In the hatch of a towing vehicle, one fitting must let the tow pin through and carry a folding ring to lift the hatch. Datum: the centre of the hatch's hole, on its top face; x forward.

- Hatch: 2 thick, 6 kg, hole 66.8, with a notch 6.8 wide that reaches to x = −35.9.
- Tow pin: 30 in diameter, at x = −7. A loose rubber wiper, 40 × 1.5, seals it from below.
- Ring: 55 across, 7 thick, lying flat round the pin. It turns on a 3 mm cross pin, 55 long, at x = 17, z = −2. Its two ends leave 21 between them and sweep 9.1 round that pin.
- A cup holds the fitting from below with three 2.9 tapping screws. Its rim squeezes a foam gasket, bore 66.8, to 2 thick against the underside of the hatch. The tow pin's guide begins at z = −21; cup and screw heads take 5.4 of that.
- A jerk on the ring: 100 N.
- Feet and trolley wheels may catch it. 200 a year.

The fitting has hollows from above, from below and across. At 200 a year I print it in PA12 powder, which needs no mould or slides and stands knocks.

A 78 mm flange, 2.5 high with a rounded edge, rests on the hatch. The 66 mm barrel goes 15.5 deep, as far as cup and guide allow. A small key in the hatch's notch keeps the 31.5 mm opening over the tow pin.

The ring lies in a 59 mm well, 5.5 deep, which puts its top 1 mm below the flange. Under its two ends the floor drops to 12, since they swing down to about 11 when it is raised. Between them a 20 mm tongue holds the cross pin: 100 N on 3 × 20 mm is 1.7 MPa.

Below, a recess of 43 × 2 lets the wiper float with the pin. Where it meets the deeper floor, 1.5 mm of plastic is left in two small patches, the thinnest places. Three 2.3 mm pilot holes take the screws.

The part in CadQuery (millimetres):

```python
"""Socket. Its flange lies on the hatch at z = 0. The tow pin rises through it, and its tongue carries the pull ring."""

import cadquery as cq

DECK_T = 2
SOCKET_X, SOCKET_D, SOCKET_RISE, SOCKET_WELL = 147, 78, 2.5, 59
SOCKET_BARREL, SOCKET_DEPTH, SOCKET_FLOOR, SOCKET_PIT = 66, 15.5, 5.5, 12
RING_T = 7
RING_PIVOT = 17
RING_PIN_D = 3
RING_PIVOT_Z = RING_T / 2 - SOCKET_FLOOR
TONGUE_W, TONGUE_END, PIN_HOLE = 20, 24, 31.5
SOCKET_SCREWS, SOCKET_KEY, SOCKET_PLAY = [(-12, 24), (-12, -24), (21, 0)], (5, 6), 0.4
WIPER_ROOM = (43, 2)
PIN_X = 140

pin = PIN_X - SOCKET_X

flange = cq.Workplane("XY").circle(SOCKET_D / 2).extrude(SOCKET_RISE).edges(">Z").fillet(2)
barrel = cq.Workplane("XY").circle(SOCKET_BARREL / 2).extrude(-SOCKET_DEPTH).edges("<Z").chamfer(0.8)
# its key keeps the opening over the pin
key = (
    cq.Workplane("XY")
    .center(-SOCKET_BARREL / 2, 0)
    .rect(*SOCKET_KEY)
    .extrude(-(DECK_T - SOCKET_PLAY))
)
well = (
    cq.Workplane("XY", origin=(0, 0, -SOCKET_FLOOR))
    .circle(SOCKET_WELL / 2)
    .extrude(SOCKET_RISE + SOCKET_FLOOR)
)

# the ring's tips swing down into this pit
pit = (
    cq.Workplane("XY", origin=(0, 0, -SOCKET_PIT))
    .circle(SOCKET_WELL / 2)
    .extrude(SOCKET_PIT - SOCKET_FLOOR)
    .intersect(
        cq.Workplane("XY", origin=(RING_PIVOT - RING_T, 0, -SOCKET_PIT))
        .box(SOCKET_WELL, SOCKET_WELL, SOCKET_PIT - SOCKET_FLOOR, centered=(False, True, False))
    )
)

tongue = (
    cq.Workplane("XY", origin=(pin, 0, -SOCKET_PIT))
    .box(TONGUE_END - pin, TONGUE_W, SOCKET_PIT - SOCKET_FLOOR + RING_T, centered=(False, True, False))
    .edges("|Z")
    .fillet(6)
)

pin_hole = cq.Workplane("XY").center(pin, 0).circle(PIN_HOLE / 2).extrude(SOCKET_D, both=True)
# the hatch and the gasket shut the pin in
ring_pin_hole = (
    cq.Workplane("XZ")
    .center(RING_PIVOT, RING_PIVOT_Z)
    .circle(RING_PIN_D / 2 + 0.1)
    .extrude(SOCKET_D, both=True)
)

underside = cq.Workplane("XY", origin=(0, 0, -SOCKET_DEPTH))
wiper_room = underside.center(pin, 0).circle(WIPER_ROOM[0] / 2).extrude(WIPER_ROOM[1])
# pilots for 2.9 tapping screws
pilots = (
    cq.Workplane("XY", origin=(0, 0, -SOCKET_DEPTH))
    .pushPoints(SOCKET_SCREWS)
    .circle(2.3 / 2)
    .extrude(8)
)

result = (
    flange.union(barrel)
    .union(key)
    .cut(well)
    .cut(pit)
    .union(tongue)
    .cut(pin_hole)
    .cut(ring_pin_hole)
    .cut(wiper_room)
    .cut(pilots)
)
```
